- Job: keep the wave generator of a strain wave reducer from creeping along its motor shaft, in either direction. The robot has two such joints.
- Datum: the shaft's axis at its end face. The generator's hub ends flush with it.
- The shaft is 14 mm across, with an M4 thread in its end.
- The hub has two M3 threads, 10 mm either side of the axis.
- Both faces lie at the bottom of a round recess 27.6 mm across.
- Thrust: about 120 N either way at the joint's peak of 73 N m (2 × 73 / 0.05 × 0.07 × tan 30°).
- Turns with the shaft at up to 5,600 rpm, in grease.
- 1,000 a year.

Thrust comes both ways, so the washer must be tied to shaft and hub alike: one M4 screw in the middle and two M3 screws at 10 mm. A plain washer under the M4 screw would stop the hub only from coming off, not from moving toward the motor.

A flat disc does it, laser cut from 3 mm S235 and blackened. It is 27 mm across, which leaves 0.3 mm a side in the recess and 1.8 mm of metal outside the M3 holes. The holes are plain clearance, 4.5 and 3.4 mm, so the screws find their threads without forcing the hub sideways.

Bending is small. Half the thrust on each M3 screw gives 60 × 10 = 600 N mm across the middle. There the section is 22.5 × 3 mm, so the stress is about 18 N/mm².

CAD program (FreeCAD, mm):

```python
"""Generator washer."""

import math

import FreeCAD as App
import Part
from FreeCAD import Vector

CLEAR = {3: 3.4, 4: 4.5}
WASHER_D, WASHER_T, WASHER_PCD = 27, 3, 20


def polar(d, angles, centre=(0, 0)):
    return [(centre[0] + d / 2 * math.cos(math.radians(a)), centre[1] + d / 2 * math.sin(math.radians(a))) for a in angles]


washer = Part.makeCylinder(WASHER_D / 2, WASHER_T)
holes = [Part.makeCylinder(CLEAR[4] / 2, WASHER_T + 2, Vector(0, 0, -1))]
for x, y in polar(WASHER_PCD, (90, 270)):
    holes.append(Part.makeCylinder(CLEAR[3] / 2, WASHER_T + 2, Vector(x, y, -1)))

result = washer.cut(holes)
Part.show(result)
```
